Design the arm that links a free-standing feeder station to the machine it serves, so that the two can't drift apart.

- It leaves the outer side of one leg at right angles, level, with its middle 136 mm above the floor. That side is 40 mm wide, with edges rounded to 4 mm, and has an upright slot down its middle, with an 8.2 mm mouth.
- The host's upright 18 mm pin stands 249 mm from the leg's face.
- A bought fork takes the pin. Its eye lies 27 mm from its 40 × 40 mm flange. It has a central hole for a countersunk M8 screw, and four tabs, 8 mm wide, that must keep it from turning.
- If the feet slide, this one pin may have to hold an operator's lean of 300 N, square to the stay.
- Indoor use, 10 to 40 °C.
- Yearly number: 100.

The fork takes 27 of the 249 mm, which leaves a stay of 222 mm. I saw it from slotted 40 × 40 profile in 6063-T6 and anodise it. The fork's 8 mm tabs slide into the four 8.2 mm slots and stop it turning, so one screw is enough. That screw goes into the profile's own core, tapped M8 to 26 mm.

At the leg, two 20 mm bores, 16 mm deep, lie 20 mm from the end, one above and one below. They take connectors whose M8 screws pull on nuts in the leg's slot, so the leg needs no drilling and the height can be adjusted.

A lean across the stay gives 300 N × 249 mm = 75 N m at the leg. The stay then bears where the leg's flat ends, 16 mm from both screws, so each pulls with 75 / (2 × 0.016) = 2.3 kN. An M8 screw holds that easily.

The model, in FreeCAD:

```python
"""Side stay. It runs along x from the leg's face, at x = 0, to the fork; z points up from the stay's middle, 136 mm above the floor."""

import FreeCAD as App
import Part
from FreeCAD import Vector

mouth, lip, wide, knee, floor, core = 8.2, 4.5, 20, 8, 12.25, 6.8  # slot I8: mouth, lip, width, knee, floor, core
GRID = 40
CORE_TAP = 26
SIDE_STAY_L = 222
CONNECTOR_D, CONNECTOR_DEEP, CONNECTOR_IN = 20, 16, 20
X = Vector(1, 0, 0)


def slotted(length):
    """A length of slotted aluminium profile along x."""
    half = [(mouth / 2, 0), (mouth / 2, -lip), (wide / 2, -lip), (wide / 2, -knee), (wide / 2 - floor + knee, -floor)]
    slot = [(-x, y) for x, y in half] + half[::-1]
    points = [Vector(0, x, GRID / 2 + y) for x, y in slot]
    groove = Part.Face(Part.makePolygon(points + points[:1])).extrude(X * length)

    bar = Part.makeBox(length, GRID, GRID, Vector(0, -GRID / 2, -GRID / 2))
    corners = [e for e in bar.Edges if abs(e.CenterOfMass.x - length / 2) < 0.01]
    bar = bar.makeFillet(GRID / 10, corners)
    for turn in (0, 90, 180, 270):
        bar = bar.cut(groove.rotated(Vector(0, 0, 0), X, turn))

    lips = []
    for e in bar.Edges:
        c = e.CenterOfMass
        y, z = abs(c.y), abs(c.z)
        if abs(c.x - length / 2) < 0.01 and max(y, z) > GRID / 2 - 0.01 and min(y, z) < GRID / 4:
            lips.append(e)
    bar = bar.makeFillet(GRID / 50, lips)
    return bar.cut(Part.makeCylinder(core / 2, length, Vector(0, 0, 0), X))


length = SIDE_STAY_L

stay = slotted(length)
for z in (GRID / 2 - CONNECTOR_DEEP, -GRID / 2):
    stay = stay.cut(Part.makeCylinder(CONNECTOR_D / 2, CONNECTOR_DEEP, Vector(CONNECTOR_IN, 0, z)))
stay = stay.cut(Part.makeCylinder(8 / 2, CORE_TAP, Vector(length - CORE_TAP, 0, 0), X))

result = stay
Part.show(result)
```
